Four small motors in each robot cleaner, two for wheels and two for brushes, need the same pinion on their plain 2 mm steel shafts, which makes 400,000 a year. It has 12 teeth of module 0.6 and 20° pressure angle, and meshes in grease with a 46-tooth plastic gear (profile shift -0.3) at 17.4 mm centres or a 44-tooth one without shift at 17.0 mm; measured from the motor's face, these gears lie between 2.8 and 6.3 mm and between 2.6 and 5.6 mm, the shaft ends at 8 mm, and screw heads stand 5.7 mm from the axis up to 4.4 mm. The motors run at up to 6,000 rpm, and the peak torque is 8.4 mN m.

A plain shaft offers no flat or key, so the pinion has to hold by its press fit alone. Plastic would creep and let go. At 400,000 a year, bronze powder pressed to shape and sintered gives finished teeth without cutting, and only the bore is reamed.

The bore is 1.97 over 2.6 mm of length, which gives 0.03 of interference. The first 2 mm on the motor's side are opened to 2.05, so the pinion finds the shaft straight before it is pressed.

With 12 teeth, a profile shift of +0.3 avoids undercut and suits both centre distances. The tips are 8.6 across and pass inside the screw heads. A length of 4.6 covers either gear with some overlap at both ends. The tooth load is only 8.4 / 3.6 = 2.3 N.

The part in CadQuery (millimetres):

```python
"""Motor pinion. z = 0 is its end toward the motor, 2.3 from the motor's face on a wheel motor and 2.2 on a brush motor."""

from math import acos, cos, degrees, pi, radians, sin, tan
import cadquery as cq

MODULE = 0.6
PINION_TEETH = 12
SHIFT = 0.3
PINION_L, PINION_GRIP, PINION_BORE, PINION_LEAD = 4.6, 2.6, 1.97, 2.05  # pressed on with the shaft's bare tail on an anvil


def polar(r, angle):
    return r * cos(radians(angle)), r * sin(radians(angle))


def teeth(module, count, shift):
    """Involute outline, 20 degrees, with shortened tips and radial flanks below the base circle. A tooth lies on +x."""
    pitch_r, pressure = module * count / 2, radians(20)
    base, root = pitch_r * cos(pressure), pitch_r - module * (1.25 - shift)
    tip = pitch_r + module * (shift + 0.85)
    involute = lambda a: tan(a) - a
    half = lambda r: degrees((pi / 2 + 2 * shift * tan(pressure) - 0.1) / count + involute(pressure) - involute(acos(base / max(r, base))))
    middle = (base + tip) / 2
    outline = cq.Workplane("XY").moveTo(*polar(root, -half(root)))
    for k in range(count):
        mid = k * 360 / count
        if k:
            outline = outline.lineTo(*polar(root, mid - half(root)))
        outline = (
            outline.lineTo(*polar(base, mid - half(base)))
            .threePointArc(polar(middle, mid - half(middle)), polar(tip, mid - half(tip)))
            .lineTo(*polar(tip, mid + half(tip)))
            .threePointArc(polar(middle, mid + half(middle)), polar(base, mid + half(base)))
            .lineTo(*polar(root, mid + half(root)))
        )
    return outline.close()


pinion = (
    teeth(MODULE, PINION_TEETH, SHIFT)
    .extrude(PINION_L)
    .faces(">Z").workplane(origin=(0, 0, 0))
    .hole(PINION_BORE)
    .faces("<Z").workplane(origin=(0, 0, 0))
    .hole(PINION_LEAD, PINION_L - PINION_GRIP)
)

result = pinion
```
